A robot's forearm is made of two aluminium tubes, 40 outside and 36 inside, that meet end to end. The joint must open for service of the motor in the outer tube, and must go together again at the same angle.

Measured from the joint:

- The inner tube is fixed for good. The outer tube slides off.
- The outer tube's end has an open slot, 4.02 wide and 20 long.
- A split collar clamps both tubes from outside, 28 mm to each side, so nothing may stand above their 40 mm surface.
- A 4.5 mm cable harness with its plugs passes through the middle.
- At full load the joint carries 46 N m of bending and, with the load gripped off centre, 15 N m of twist.

The need is 50 a year.

An inner sleeve lines the tubes up while the collar clamps them. I turn it from 6061-T6, the metal family of the tubes, so it expands with them. At 35.85 it leaves 0.15 for adhesive in the fixed tube.

It reaches 60 mm into that tube, for bond area, and 34, about one diameter, into the one that slides off. The 30 mm bore passes harness and plugs. The section modulus is 2,305 mm³, so even without the collar's help bending gives 46,000 / 2,305 = 20 MPa, a little more at the keyseat.

A 4 x 4 x 12 key sets the angle. Its seat is 2 mm deep, so its top lies at a radius of 19.9, just under the tubes' surface and inside the collar. Even without the collar's grip, the twist puts 15 / 0.019 = 790 N on about 23 mm² of the slot's wall, or 34 MPa. Under the key 0.9 mm of wall remains, which is the price of the wide bore.

The model, in FreeCAD:

```python
"""Forearm spigot."""

import FreeCAD as App
import Part
from FreeCAD import Vector

EDGE = 0.4  # chamfer on turned edges
GLUE_GAP = 0.15  # on the diameter of a bonded socket
THIN_TUBE = (40, 36)
TUBE_KEY = (4, 4, 12, 1.8)
SPIGOT_KEY_AT = 12
FORE_SPIGOT = (60, 34, 30)  # into the fixed inner tube, into the outer tube that slides off, bore
X = Vector(1, 0, 0)
Z = Vector(0, 0, 1)


def turned(profile):
    """Revolves a profile about z."""
    points = [Vector(r, 0, z) for r, z in profile]
    section = Part.Face(Part.makePolygon(points + points[:1]))
    return section.revolve(Vector(0, 0, 0), Z, 360)


def tube(bore, outside, length, z=0):
    """A tube's profile (radius, z) with its corners chamfered."""
    inner, outer, top = bore / 2, outside / 2, z + length
    return [
        (inner + EDGE, z),
        (outer - EDGE, z),
        (outer, z + EDGE),
        (outer, top - EDGE),
        (outer - EDGE, top),
        (inner + EDGE, top),
        (inner, top - EDGE),
        (inner, z + EDGE),
    ]


def keyseat(d, z, key):
    """A pocket for a square-ended DIN 6885 key (width, height, length, depth) on the +x side of a shaft."""
    width, height, length, depth = key
    x, r = d / 2 - depth, width / 2
    low, high = z - length / 2, z + length / 2
    slot = Part.Wire([
        Part.LineSegment(Vector(x, r, low), Vector(x, r, high)).toShape(),
        Part.Arc(Vector(x, r, high), Vector(x, 0, high + r), Vector(x, -r, high)).toShape(),
        Part.LineSegment(Vector(x, -r, high), Vector(x, -r, low)).toShape(),
        Part.Arc(Vector(x, -r, low), Vector(x, 0, low - r), Vector(x, r, low)).toShape(),
    ])
    return Part.Face(slot).extrude(X * height)


SPIGOT_D = THIN_TUBE[1] - GLUE_GAP
FORE_SPIGOT_PROFILE = tube(FORE_SPIGOT[2], SPIGOT_D, FORE_SPIGOT[0] + FORE_SPIGOT[1], -FORE_SPIGOT[0])
SPIGOT_KEY = (*TUBE_KEY[:3], 2)

spigot = turned(FORE_SPIGOT_PROFILE)
spigot = spigot.cut(keyseat(SPIGOT_D, SPIGOT_KEY_AT, SPIGOT_KEY))

result = spigot
Part.show(result)
```
